Between the suction fan of a robot vacuum and the duct above it, the joint must hold 1,300 Pa of suction while the fan trembles on soft rubber mounts. The two faces are flat and parallel, 2.7 mm apart, each with a 22 mm air hole on a common axis, and the duct's face is only 32 mm across. The duct is lowered on at assembly and seldom lifted again; the air is filtered, and 500,000 seals are needed a year.

A stiff gasket would pass the fan's vibration into the duct and push the fan down on its mounts. Open-cell foam seals at a light pressure and follows the movement.

The ring is 4 mm thick when free. In the 2.7 mm gap it is squeezed by 1.3 mm, or a third, which leaves room for the fan to move both ways without opening the joint. At some 6 kPa over 359 mm² it presses with about 2.2 N.

Its bore is 23 mm, so the foam stays 0.5 mm back from the air holes. The outside is 31.4 mm, just inside the duct's 32 mm face, which gives a sealing width of 4.2 mm.

Flat rings are cut from sheet on a steel-rule die. The ring is glued to the fan's face, so that it stays in place while the duct comes down.

CAD program (FreeCAD, mm):

```python
"""Fan seal."""

import FreeCAD as App
import Part
from FreeCAD import Vector

SEAL_T = 4
FAN_INLET = 22

outer = Part.makeCylinder((FAN_INLET + 9.4) / 2, SEAL_T)
inner = Part.makeCylinder((FAN_INLET + 1) / 2, SEAL_T)

result = outer.cut(inner)
Part.show(result)
```
